In a fluorescence spectrophotometer the cuvette stands in a dark tub under the lid. Users spill water and ethanol there: 150 ml must stay in. We build 300 a year.

Datum: bench top under the cuvette's centre; x right, y back, z up, in mm.

- Bench: M4 threads at x ±90, y -78 and 62. It is open at x 103 to 144, y -75 to 11.
- Beam at z 30: in through the rear wall, outer face y 85; out through the right wall, outer face x 108.
- At each opening a lens cell, 42 diameter, 14 long, sits inside on two M3 screws, 35 apart vertically.
- Cuvette holder: plate 72 x 88, centred on y -20, underside 20 below the beam; 4 mm dowels at x ±26, y 8; M5 hand screw at y -48.
- Filter wheel, 87 diameter, outside the right wall: axis y -32, z 30. Its motor plate seats at x 135 with screws on a 70 square.
- Lid switch: front wall, x 62.5, z 62, two M3 screws 14 apart.
- Hose ports: front wall, x ±20, z 20, two 12 mm holes, each shut by a blind grommet.
- Instrument cover's underside: z 81, with 6 mm foam.

Spill and stray light both ask for a tub without seams. I cast it in black polyurethane in a closed mould: at 300 a year a cheap mould suits better than an injection tool, and the dowels and the M5 insert can be cast in.

Walls and floor are 4 mm. The holder's seat and the four bench screws stand on islands 10 mm above the bench, 6 mm above the floor. Around them about 31,200 mm² stays free, so the tub holds 31,200 x 6 = 187 ml before liquid reaches a screw hole. The dowel and insert holes are blind and leave 2 mm of floor. The lowest wall hole, for a lens screw, starts at 10.7 mm.

The filter drum is part of the casting, so no joint lies between the emission port and the filter. Its 90 mm bore clears the wheel by 1.5 mm all round. It reaches 18 mm below the bench top, through the opening there.

The rim ends at 77 mm, which squeezes the 6 mm foam into a 4 mm gap.

The part in build123d (millimetres):

```python
"""Sample chamber. A seamless tub with the drum for the filter wheel; holder and screws stand on islands, and nothing opens under them."""

from typing import NamedTuple
from build123d import *

UP = Rot(0, 0, 0)
DOWN = Rot(180, 0, 0)
LEFT = Rot(0, -90, 0)
FRONT = Rot(90, 0, 0)
PITCH = {2: 0.4, 3: 0.5, 4: 0.7, 5: 0.8, 6: 1, 14: 1, 22: 1, 27: 0.75}
CUT, BOTH = Mode.SUBTRACT, (-1, 1)


class Holes(NamedTuple):
    """Like holes; each place is a mouth, its z out of the metal. kind: drill, flat (a flat floor), ream, bore, tap or sink."""
    places: list
    d: float
    depth: float
    kind: str = "drill"
    blind: bool = False


def spots(way, points):
    return [Pos(*p) * way for p in points]


def grid(dx, dy, z=0, x=0, y=0):
    return [(x + i * dx / 2, y + j * dy / 2, z) for i in BOTH for j in BOTH]


def raised(places, by):
    return [p * Pos(0, 0, by) for p in places]


def behind(places, by):
    """The far mouths of holes through a wall."""
    return [p * Pos(0, 0, -by) * DOWN for p in places]


def within(frames, places):
    return [f * p for f in frames for p in places]


WALL = 4
LID_X = -117
INSERT_L = 8
BENCH_Z = 70
SLIT_R, MONO_HALF = 38, 68  # slits above and below a monochromator's axis; that axis above its foot
AXIS_Z = BENCH_Z + MONO_HALF
BEAM_Z = AXIS_Z - SLIT_R
SAMPLE_Y = -110
PLATE_T = 5
BEAM_UP = BEAM_Z - BENCH_Z
CHAMBER = Pos(LID_X, SAMPLE_Y, BENCH_Z)
CHAMBER_X = 108
CHAMBER_Y = (-102, 85)
CHAMBER_H = 77
SUMP_Z = 10
SEAL_Y, SEAL_D = sum(CHAMBER_Y) / 2, CHAMBER_Y[1] - CHAMBER_Y[0]
CHAMBER_FEET = spots(UP, grid(180, 140, 0, 0, -8))
PORTS = [Pos(0, CHAMBER_Y[1] - WALL, BEAM_UP) * FRONT * Rot(0, 0, 90), Pos(CHAMBER_X - WALL, 0, BEAM_UP) * LEFT]
APERTURE = 22
CELL_SCREWS = spots(DOWN, [(s * 17.5, 0, 0) for s in BOTH])
SHROUD_T = 3
FILTER_R = 32
DRUM_D = 96
DRUM_L = 27
DRUM_LUG = 9
FILTER_MOTOR = Plane((LID_X + CHAMBER_X + DRUM_L + PLATE_T, SAMPLE_Y - FILTER_R, BEAM_Z), (0, -1, 0), (-1, 0, 0)).location
DRUM_SCREWS = spots(DOWN, grid(70, 70))
SWITCH, SWITCH_SCREWS = Pos(62.5, CHAMBER_Y[0], 62) * FRONT, spots(UP, [(s * 7, 0, 0) for s in BOTH])
HOSE_PORTS = spots(FRONT, [(s * 20, CHAMBER_Y[0], 20) for s in BOTH])
DOWELS, HAND_SCREW, TRAY, TRAY_Y = [(-26, 8), (26, 8)], (0, -48), (72, 88, 8), -20


def block(x0, x1, y0, y1, z0, z1, mode=Mode.ADD):
    with Locations((x0, y0, z0)):
        Box(x1 - x0, y1 - y0, z1 - z0, align=Align.MIN, mode=mode)


def rod(d, z0, z1, mode=Mode.ADD):
    with Locations((0, 0, (z0 + z1) / 2)):
        Cylinder(d / 2, z1 - z0, mode=mode)


def turned(outline, mode=Mode.ADD):
    """A closed outline of radius and z, revolved about z."""
    revolve(Plane.XZ * Face(Wire.make_polygon(outline)), Axis.Z, mode=mode)


def pierce(*sets):
    for h in sets:
        with Locations(*h.places):
            rod(h.d, -h.depth, 0.5, CUT)
            if h.blind and h.kind != "flat":  # down to the drill's point
                pitch = PITCH[h.d] if h.kind == "tap" else 0
                r, floor = (h.d - pitch) / 2, -h.depth - 2 * pitch
                with BuildPart() as point:
                    turned([(0, 0), (r, 0), (r, floor), (0, floor - 0.6 * r)])
                add(point.part, mode=CUT)
            if h.kind == "sink":
                Cone(0, h.d, h.d, align=(Align.CENTER, Align.CENTER, Align.MAX), mode=CUT)


drum = CHAMBER.inverse() * FILTER_MOTOR * Pos(0, 0, PLATE_T)
with BuildPart() as chamber:
    block(-CHAMBER_X, CHAMBER_X, *CHAMBER_Y, 0, CHAMBER_H)
    with BuildSketch(Plane((0, SEAL_Y, WALL))):
        RectangleRounded(2 * (CHAMBER_X - WALL), SEAL_D - 2 * WALL, 5)
    extrude(amount=CHAMBER_H, mode=CUT)
    with BuildSketch():
        with Locations((0, TRAY_Y)):
            RectangleRounded(TRAY[0] - 6, TRAY[1] - 6, TRAY[2] - 3)
        with Locations(*CHAMBER_FEET):
            Circle(7)
    extrude(amount=SUMP_Z)
    with Locations(drum):
        rod(DRUM_D, 0, DRUM_L + WALL)
    with Locations(*within([drum], DRUM_SCREWS)):
        rod(DRUM_LUG, -DRUM_L - WALL, 0)
    with Locations(drum):
        rod(DRUM_D - 2 * SHROUD_T, 0, DRUM_L, CUT)
    split(bisect_by=Plane.XY.offset(CHAMBER_H), keep=Keep.BOTTOM)
    pierce(Holes(PORTS, APERTURE + 1, WALL), Holes(within(PORTS, behind(CELL_SCREWS, 0)) + within([SWITCH], SWITCH_SCREWS), 3.6, WALL), Holes(HOSE_PORTS, 12, WALL), Holes(raised(CHAMBER_FEET, SUMP_Z), 4.8, SUMP_Z),
           Holes(within([drum], DRUM_SCREWS), 2.4, 10), Holes(spots(UP, [(*p, SUMP_Z) for p in DOWELS]), 4, INSERT_L), Holes([Pos(*HAND_SCREW, SUMP_Z)], 6, INSERT_L))

result = chamber.part
```
